A 19 kg robot arm hangs from a ceiling frame by this plate. Positions are in mm from the first joint's axis, x across the frame and y to the back.

- Above: two flats with bolt rows at x = ±76, for M8 or M10 bolts, and a 6 mm dowel in each row at y = 2.
- Below: an actuator with a 74 mm body that passes up through the plate. Its flange takes six M4 screws from above on an 83 mm circle.
- On top: a cover box on M4 screws at (±42, −65.5) and (±42, 103.5), a circuit board on M3 at (±43, 47) and (±43, 85), a cable bracket on M4 at (−41, ±22), and M4 earth points at (44, −40) and (−50, 116).
- Load: 250 N sideways at the tool flange, 840 mm below the plate when the arm hangs straight down.
- Indoor use; 400 a year.

The push tips the plate with 250 × 0.84 = 210 N m. Over bolt rows 152 mm apart that is 1.4 kN per row, which is easy for M8. Accuracy matters more, since the bore places the whole arm.

I mill the plate from 6061-T6, 170 × 197 × 15 mm. The 74 mm bore and the dowel holes are cut in one set-up, so the first axis is true to the frame. In 15 mm the 9 mm deep M4 threads stay blind.

The axis is 72 mm from the front edge and 125 mm from the back edge, because the board needs the room behind the motor. Each bolt row has three 9 mm holes for M8 and two 11 mm holes for M10, so either frame fits without slots. Paint keeps off the masked seats.

The model, in build123d:

```python
"""Mounting plate. z points up from the height of the second joint's axis, 329 below the plate's underside."""

import math
from functools import cache
from typing import NamedTuple
from build123d import *

DRAFT = 1.2
LEAD = 0.5
PITCH = {2: 0.4, 2.5: 0.45, 3: 0.5, 4: 0.7, 5: 0.8}
CLEAR = {2.5: 2.9, 3: 3.4, 4: 4.5}
DRILL_POINT, SINK_D = 140, 6.72  # ISO 10642 M3 head


class Unit(NamedTuple):
    """A hollow actuator. z runs from the reducer's output face to the encoder."""
    output_d: float
    output_len: float
    output_pcd: float
    output_screws: int
    cover: float  # thickness of the output cover
    spigot_d: float
    ring_d: float
    ring_pcd: float
    ring_screws: int
    face: float  # the circular spline's face
    cam_d: float
    shaft_d: float
    shoulder_d: float
    bearing_d: float
    bearing_w: float
    seal_d: float
    stator_d: float
    stator_len: float
    rotor_d: float
    body_d: float
    flange_d: float
    mount_pcd: float
    mount_screw: int
    brake_pcd: float

    split = property(lambda u: u.front - HOUSING_PILOT)  # motor flange to housing
    seat = property(lambda u: u.face + 15)  # the face that lies on the link
    front = property(lambda u: u.face + 8.5)  # inner side of the front bearing
    stator = property(lambda u: u.front + RETAINER_T + 1.5)
    rear = property(lambda u: u.stator + u.stator_len + 1.5)  # inner side of the rear bearing
    back = property(lambda u: u.rear + u.bearing_w + 2)
    shaft_end = property(lambda u: u.back + BRAKE_HUB_LEN + CODE_RING_LEN)
    end = property(lambda u: u.shaft_end + CODE_GAP + PCB)  # back of the encoder board
    cap = property(lambda u: u.end + BUSH_FLANGE + CAP_T)  # back of the encoder cap
    seal = property(lambda u: u.cover + 1.5)
    cam_screw = property(lambda u: u.face - 10.5)
    key = property(lambda u: u.shaft_end - KEY_LEN)  # from here to its end the shaft has a flat for brake hub and code ring
    hub_d = property(lambda u: u.shaft_d + 8)
    brake_d = property(lambda u: u.body_d - 6)
    brake_pilot = property(lambda u: u.bearing_d + 3)
    sleeve_d = property(lambda u: u.shaft_d - 2 * (SHAFT_WALL + SLEEVE_GAP))
    way = property(lambda u: u.sleeve_d - 2 * SLEEVE_WALL)  # the harness runs in this bore
    bush_d = property(lambda u: u.shaft_d + 1)
    sleeve_pcd = property(lambda u: u.shaft_d + 4)
    dowel_r = property(lambda u: (u.spigot_d + u.output_d) / 4)
    output_bolts = property(lambda u: circle_of(u.output_pcd, u.output_screws, 90 + 180 / u.output_screws))
    earth_r = property(lambda u: u.mount_pcd / 2)
    ring_bolts = property(lambda u: circle_of(u.ring_pcd, u.ring_screws))
    mount_bolts = property(lambda u: circle_of(u.mount_pcd, 6))
    housing_bolts = property(lambda u: circle_of(u.mount_pcd, 2, 90))
    retainer_bolts = property(lambda u: circle_of(u.bearing_d + 8, 3, 180 / u.ring_screws))
    brake_bolts = property(lambda u: circle_of(u.brake_pcd, 4, 45))
    sleeve_bolts = property(lambda u: circle_of(u.sleeve_pcd, 2))


LARGE = Unit(output_d=90, output_len=21.5, output_pcd=74, output_screws=12, cover=5, spigot_d=60, ring_d=70, ring_pcd=62, ring_screws=12,
             face=29, cam_d=50, shaft_d=30, shoulder_d=33, bearing_d=42, bearing_w=7, seal_d=37, stator_d=68, stator_len=18,
             rotor_d=45, body_d=74, flange_d=90, mount_pcd=83, mount_screw=4, brake_pcd=59)
HOUSING_PILOT = 3.5
SHAFT_WALL = 1.5
KEY_LEN = 13
RETAINER_T = 2.5
BRAKE_HUB_LEN = 10
CODE_RING_LEN = 5.5
CODE_GAP = 0.8
PCB = 1.6
SLEEVE_WALL = 0.85
SLEEVE_GAP = 0.4
BUSH_FLANGE = 1
CAP_T = 1.5
PLATE_HALF, PLATE_FRONT, PLATE_BACK, PLATE_Z, PLATE_T, PLATE_CORNER = 85, -72, 125, 329, 15, 3
PLATE_TOP = PLATE_Z + PLATE_T
MOUNT_X, MOUNT_HOLES, MOUNT_DOWEL_Y = 76, ((-63, 9), (-49, 11), (-8, 9), (45, 11), (67, 9)), 2
EARTH_AT = (-50, 116)
BOX_FRONT = -57.5
BOX_BACK = 95.5
FOOT_SCREWS = [(x, y) for x in (-42, 42) for y in (BOX_FRONT - 8, BOX_BACK + 8)]
BOARD_Y = 66
BOARD_HOLES = [(x, y) for x in (-43, 43) for y in (-19, 19)]
INNER_EARTH_AT = (44, -40)
TIE_PITCH = 44
BRACKET_AT = -41
Z = Vector(0, 0, 1)


def at_z(z):
    return Plane.XY.offset(z)


def polar(r, angle):
    return r * math.cos(math.radians(angle)), r * math.sin(math.radians(angle))


def circle_of(pcd, count, first=0):
    return [polar(pcd / 2, first + 360 * k / count) for k in range(count)]


def lean(height, angle=DRAFT):
    return height * math.tan(math.radians(angle))


def outline(corners):
    """A polygon; a corner's third number is its radius."""
    points = [c[:2] for c in corners]
    if sum(a[0] * b[1] - a[1] * b[0] for a, b in zip(points, points[1:] + points[:1])) < 0:
        points.reverse()
    with BuildSketch() as sketch:
        Polygon(*points, align=None)
        for x, y, radius in (c for c in corners if len(c) == 3):
            fillet(sketch.vertices().sort_by_distance((x, y, 0))[0], radius)
    return sketch.sketch


def window(x0, x1, y0, y1, radius=0):
    return outline([(x, y, radius) if radius else (x, y) for x, y in ((x0, y0), (x1, y0), (x1, y1), (x0, y1))])


def turned(profile):
    """A solid of revolution about z from (diameter, z) pairs."""
    with BuildPart() as body:
        revolve(Plane.XZ * outline([(p[0] / 2, *p[1:]) for p in profile]), Axis.Z)
    return body.part


class Drilling(NamedTuple):
    kind: str  # drill, tap, ream, spot (flat bottom) or sink (countersunk)
    at: tuple
    into: Vector
    d: float
    depth: float
    blind: bool = False

    core = property(lambda h: {"tap": h.d - PITCH.get(h.d, 0), "ream": round(h.d - 0.2, 1)}.get(h.kind, h.d))
    core_depth = property(lambda h: h.depth + {"tap": 3 * PITCH.get(h.d, 0), "ream": 1}.get(h.kind, 0))


def drill(holes):
    """Cuts a table of holes out of the part that is being built."""
    tools = []
    for h in holes:
        profile = [(0, 0), (SINK_D, 0), (h.d, (SINK_D - h.d) / 2)] if h.kind == "sink" else [(0, 0), (h.d, 0)]
        profile.append((h.d, h.depth))
        if h.blind:
            profile += [(h.core, h.depth), (h.core, h.core_depth), (0, h.core_depth + lean(h.core / 2, 90 - DRILL_POINT / 2))]
        else:
            profile.append((0, h.depth))
        tools.append(Plane(h.at, z_dir=h.into) * turned(profile))
    add(tools, mode=Mode.SUBTRACT)


def bore(at, into, d, depth):
    """Cuts an H7 seat with its lead-in out of the part that is being built."""
    add(Plane(at, z_dir=into) * turned([(0, 0), (d + 2 * LEAD, 0), (d, LEAD), (d, depth), (0, depth)]), mode=Mode.SUBTRACT)


TIE_BOLTS = circle_of(TIE_PITCH, 2)


def mounting_plate_holes():
    def down(kind, points, d, depth=PLATE_T):
        return [Drilling(kind, (x, y, PLATE_TOP), -Z, d, depth, depth < PLATE_T) for x, y in points]
    return [*(h for y, d in MOUNT_HOLES for h in down("drill", [(-MOUNT_X, y), (MOUNT_X, y)], d)),
            *down("ream", [(-MOUNT_X, MOUNT_DOWEL_Y), (MOUNT_X, MOUNT_DOWEL_Y)], 6),
            *down("drill", LARGE.mount_bolts, CLEAR[4]),
            *down("tap", [EARTH_AT], 4), *down("tap", [*FOOT_SCREWS, *BRACKET_BOLTS, INNER_EARTH_AT], 4, 9),
            *down("tap", [(x, y + BOARD_Y) for x, y in BOARD_HOLES], 3, 8)]


def plate_outline():
    return window(-PLATE_HALF, PLATE_HALF, PLATE_FRONT, PLATE_BACK, PLATE_CORNER)


@cache
def make_mounting_plate():
    with BuildPart() as plate:
        extrude(at_z(PLATE_Z) * plate_outline(), PLATE_T)
        bore((0, 0, PLATE_Z), Z, LARGE.body_d, PLATE_T)
        drill(mounting_plate_holes())
    return plate.part


BRACKET_BOLTS = [(BRACKET_AT, y) for y, _ in TIE_BOLTS]

result = make_mounting_plate()
```
